The moving beam of a punch press is a steel tube with a plate screwed over each end. This part sits in the tube's end and holds that plate. Datum: the tube's axis and its end face.
- Tube: 260 x 180 mm outside, 10 mm wall, inside corners of 10 mm radius. Nothing may stand out beyond its end face.
- End plate: 10 mm thick, with four countersunk M8 x 25 screws at 190 x 120 mm, centred on the axis.
- Load: a carriage can run against a buffer on the end plate, 196 mm behind the axis and 45 above it. At the drive's peak it pushes the plate away from the tube with 6,360 N.
- Beam starts and stops at every hit, up to 280 a minute, so nothing may work loose.
- 120 a year.

The end plate can't be screwed to the tube itself: an M8 thread in a 10 mm wall would leave 1 mm on each side. So a plate is welded inside the tube, flush with its end, to carry the threads.

The buffer pushes well outside the screws and tries to tip the end plate about the tube's far edge. The upper screw beside it then holds 6,360·(326·225/(2·(225² + 35²)) + 45/(4·60)) = 5.7 kN. That is 156 N/mm² in an M8's 36.6 mm².

The bulkhead is 15 mm thick. An M8 x 25 screw passes the 10 mm end plate and fills all 15 mm of thread, almost twice its diameter.

Its outline is 238 x 158 mm, 1 mm less all round than the inside of a tube of nominal size. At the full 240 x 160 mm it would have no play, and a rolled tube can be 1% under size, over 2 mm in its width. So the tube is measured first, and the outline is cut 1 mm less all round than its true inside. Shims of 1 mm keep the bulkhead centred while it is tacked.

The corners have 12 mm radii, so they don't jam in the tube's 10 mm ones. There is an 80 mm hole in the middle. S235 welds easily, and laser cutting gives the outline directly before the edge is bevelled and the threads are drilled and tapped.

The outer edge has a 5 mm bevel at 45°, which is filled with weld and ground level with the tube's end. A square edge would leave no room for a weld that ends flush: it would stand out under the end plate, or be mostly ground away.

The model, in OpenSCAD:

```openscad
// Beam bulkhead, drawn where it sits in the machine:
// the tube's axis lies at y = 940, z = 1045, and its end face at x = 1160.

$fn = 96;

BEAM_HALF = 1160;
BEAM_Y = [810, 1070];
BEAM_Z = [955, 1135];
BEAM_WALL = 10;
END_PLATE_SCREW_D = 8;
END_PLATE_SCREW_SPAN = [190, 120];
THICKNESS = 15;
BORE_D = 80;
PLAY = 1;  // all round; the outline is cut to suit the tube's measured inside
CORNER_R = BEAM_WALL + 2;
BEVEL = 5;  // at 45 degrees, filled with weld and ground level with the tube's end

function middle(ends) = (ends[0] + ends[1]) / 2;

// The bulkhead fills the inside of the beam, less its play.
size = [BEAM_Y[1] - BEAM_Y[0], BEAM_Z[1] - BEAM_Z[0]] - 2 * [BEAM_WALL + PLAY, BEAM_WALL + PLAY];

module rounded_rectangle(size, radius) {
    offset(r = radius)
        offset(delta = -radius)
            square(size, center = true);
}

// The plate, with its bevel toward the tube's end.
module plate() {
    hull() {
        linear_extrude(height = THICKNESS - BEVEL)
            rounded_rectangle(size, CORNER_R);
        linear_extrude(height = THICKNESS)
            rounded_rectangle(size - 2 * [BEVEL, BEVEL], CORNER_R - BEVEL);
    }
}

// The holes in y and z, about the middle of the beam.
module holes() {
    circle(d = BORE_D);

    // Threaded holes for the end plate's screws.
    for (y = [-1, 1], z = [-1, 1])
        translate([y * END_PLATE_SCREW_SPAN[0] / 2, z * END_PLATE_SCREW_SPAN[1] / 2])
            circle(d = END_PLATE_SCREW_D);
}

translate([BEAM_HALF - THICKNESS, middle(BEAM_Y), middle(BEAM_Z)])
    rotate([90, 0, 90])
        difference() {
            plate();
            translate([0, 0, -1])
                linear_extrude(height = THICKNESS + 2)
                    holes();
        }
```
